This is the turning hub of a driven vehicle wheel: it carries the tyre and is driven from inside by planet gears. Heights are from its inboard face.
- Tyre, 150 mm across and 45 mm wide, bonded outside, its middle at 23 mm.
- Shaft seal of 120 mm outside diameter at 0 to 7 mm.
- Ball bearings: 115 mm outside at 7.5 to 20.5 mm, 100 mm outside at 33 to 43 mm. Their inner rings stand still.
- Three fixed-axis planets, 30 teeth, module 1, 20°, on a 27 mm radius, at 19.5 to 32 mm.
- A ring gear's flange, 119.97 mm across, seats at 43.5 mm with six M4 screws on a 111 mm circle. A 100 × 1.5 mm O-ring seals it.
- Wheel load 2,000 N, side force 400 N, peak torque from the planets 95 Nm.
- Indoor use, greased inside; 400 a year.

Teeth and bearing seats have to share one axis, so they are cut in one piece of 42CrMo4, turned from hollow bar. The 84 internal teeth sit between the bearings and overlap the planets by 11 mm. At peak each planet pushes with 95 / (3 × 0.042) = 754 N, about 69 N per millimetre. The teeth are induction-hardened.

Every other bore is wider than the 86.5 mm tooth roots, so a broach passes straight through. Shoulders of 108 and 94 mm bore touch only the bearings' outer rings, and hold the teeth 0.5 mm away from the still inner rings.

The seats are 0.025 mm under the bearings' size, because the case turns under a load that keeps its direction. All seats are ground in one holding. The wall is 5 mm over the larger bearing and thins to 2.5 mm over the seal. Outside, two lips of 128 mm flank a 125 mm waist and key the tyre sideways.

CAD program (FreeCAD, mm):

```python
"""Gear case."""

import math
import FreeCAD as App
import Part
from FreeCAD import Vector

BREAK = 0.5  # edge break and lead-in
PITCH = {3: 0.5, 4: 0.7, 5: 0.8, 6: 1.0}  # ISO coarse threads
MAIN_GRIP = 0.025
TYRE_W = 45
X_TYRE = 46
BRACKET_L = 43
INBOARD_BEARING, MAIN_BEARING = (90, 115, 13), (80, 100, 10)  # 6818, whose bore passes over the output planets, and 6816
MAIN_SEAL = (105, 120, 7)
MODULE, PRESSURE, BACKLASH, PLANETS = 1, 20, 0.05, 3  # backlash of each gear
RING_TEETH = 84
RING_BORE, RING_ROOT = MODULE * (RING_TEETH - 1.8), MODULE * (RING_TEETH + 2.5)  # the tips are short, to clear the planets' roots
TOOTH_BREAK = 0.3
PLANET_ANGLES = [90 + 360 * k / PLANETS for k in range(PLANETS)]
LAND_L = 9.5
AXIAL_GAP = 0.5  # between faces that turn past each other
X_INNER_BEARING = BRACKET_L + LAND_L + AXIAL_GAP
BEARING_SPAN = 12.5
X_OUTER_BEARING = X_INNER_BEARING + INBOARD_BEARING[2] + BEARING_SPAN
CASE_D, CASE_W, LIP_D = 125, 46, 128
LIP_W, INBOARD_SHOULDER_D, CASE_SHOULDER_D, SEAL_ROOM = 2, 108, 94, MAIN_SEAL[2]
X_CASE = X_TYRE - (CASE_W - TYRE_W) / 2
RING_FLANGE_D = 120
RING_SUNK = 2.5
COVER_PCD, COVER_SCREWS, COVER_M, COVER_TAP = 111, 6, 4, 11.5
O_RING_ROOM_W = 2.1
O_RING_ROOM_H = 1.2
CASE_O_ROOM_D = MAIN_BEARING[1] + 2 * O_RING_ROOM_W


def around(radius, angles):
    return [Vector(radius * math.cos(math.radians(a)), radius * math.sin(math.radians(a)), 0) for a in angles]


def circle_of(pcd, count, start=0):
    return around(pcd / 2, [start + 360 * k / count for k in range(count)])


COVER_HOLES = circle_of(COVER_PCD, COVER_SCREWS, 30)


def bevelled(section):
    """The corners (diameter, z) of a half section, with its chamfers laid out."""
    corners = []
    for k, (d, z, *size) in enumerate(section):
        if not size:
            corners.append((d, z))
            continue
        for other in (section[k - 1], section[(k + 1) % len(section)]):
            share = size[0] / math.hypot((other[0] - d) / 2, other[1] - z)
            corners.append((d + (other[0] - d) * share, z + (other[1] - z) * share))
    return corners


def half_section(section):
    points = [Vector(d / 2, 0, z) for d, z in bevelled(section)]
    return Part.Face(Part.makePolygon(points + points[:1]))


def involute_teeth(teeth, module, pressure, root_d, tip_d, thicker, turn=0):
    """For each tooth, the points of its rising and its falling flank. The first tooth points along turn; thicker is measured on the pitch circle."""
    pitch_r = module * teeth / 2
    base_r = pitch_r * math.cos(math.radians(pressure))
    roll = lambda r: math.tan(a := math.acos(min(base_r / r, 1))) - a
    half = lambda r: math.degrees((math.pi * module / 2 + thicker) / (2 * pitch_r) + roll(pitch_r) - roll(r))
    radii = [(root_d + (tip_d - root_d) * k / 4) / 2 for k in range(5)]
    flank = lambda middle, side: [around(r, [middle + side * half(r)])[0] for r in radii]
    return [(flank(turn + 360 * k / teeth, -1), flank(turn + 360 * k / teeth, 1)[::-1]) for k in range(teeth)]


def spline(points):
    curve = Part.BSplineCurve()
    curve.interpolate(points)
    return curve.toShape()


def arc(start, end):
    """The short arc about the origin."""
    middle = (start + end) * (start.Length / (start + end).Length)
    return Part.Arc(start, middle, end).toShape()


def toothed(flanks):
    edges = []
    for (rising, falling), (following, _) in zip(flanks, flanks[1:] + flanks[:1]):
        edges += [spline(rising), arc(rising[-1], falling[0]), spline(falling), arc(falling[-1], following[0])]
    return Part.Face(Part.Wire(edges))


OUTPUT_RING_GAPS = involute_teeth(RING_TEETH, MODULE, PRESSURE, RING_BORE - 0.2, RING_ROOT, BACKLASH, PLANET_ANGLES[0] + 180 / RING_TEETH)
INBOARD_SEAT_D = INBOARD_BEARING[1] - MAIN_GRIP
MAIN_SEAT_D = MAIN_BEARING[1] - MAIN_GRIP
INNER_SHOULDER_Z, OUTER_SHOULDER_Z = X_OUTER_BEARING - BEARING_SPAN - X_CASE, X_OUTER_BEARING - X_CASE
CASE_O_FLOOR = CASE_W - RING_SUNK - O_RING_ROOM_H
CASE_SECTION = [
    (MAIN_SEAL[1], 0, BREAK), (LIP_D, 0, BREAK), (LIP_D, LIP_W), (CASE_D, 2 * LIP_W), (CASE_D, CASE_W - 2 * LIP_W), (LIP_D, CASE_W - LIP_W), (LIP_D, CASE_W, BREAK),
    (RING_FLANGE_D, CASE_W, BREAK), (RING_FLANGE_D, CASE_W - RING_SUNK), (CASE_O_ROOM_D, CASE_W - RING_SUNK), (CASE_O_ROOM_D, CASE_O_FLOOR),
    (MAIN_SEAT_D, CASE_O_FLOOR, TOOTH_BREAK), (MAIN_SEAT_D, OUTER_SHOULDER_Z),
    (CASE_SHOULDER_D, OUTER_SHOULDER_Z), (CASE_SHOULDER_D, OUTER_SHOULDER_Z - AXIAL_GAP), (RING_BORE, OUTER_SHOULDER_Z - AXIAL_GAP, TOOTH_BREAK),
    (RING_BORE, INNER_SHOULDER_Z + AXIAL_GAP, TOOTH_BREAK), (INBOARD_SHOULDER_D, INNER_SHOULDER_Z + AXIAL_GAP), (INBOARD_SHOULDER_D, INNER_SHOULDER_Z),
    (INBOARD_SEAT_D, INNER_SHOULDER_Z), (INBOARD_SEAT_D, SEAL_ROOM, BREAK), (MAIN_SEAL[1], SEAL_ROOM)]

case = half_section(CASE_SECTION).revolve(Vector(0, 0, 0), Vector(0, 0, 1), 360)
case.rotate(Vector(0, 0, 0), Vector(0, 0, 1), 180 / RING_TEETH)  # the seam falls in a tooth gap, so no tip is split
case = case.cut(toothed(OUTPUT_RING_GAPS).extrude(Vector(0, 0, CASE_W)))
for hole in COVER_HOLES:
    for radius, depth in ((COVER_M / 2, COVER_TAP), ((COVER_M - PITCH[COVER_M]) / 2, COVER_TAP + 3 * PITCH[COVER_M])):
        case = case.cut(Part.makeCylinder(radius, depth, hole + Vector(0, 0, CASE_W - RING_SUNK - depth)))

result = case
Part.show(result)
```
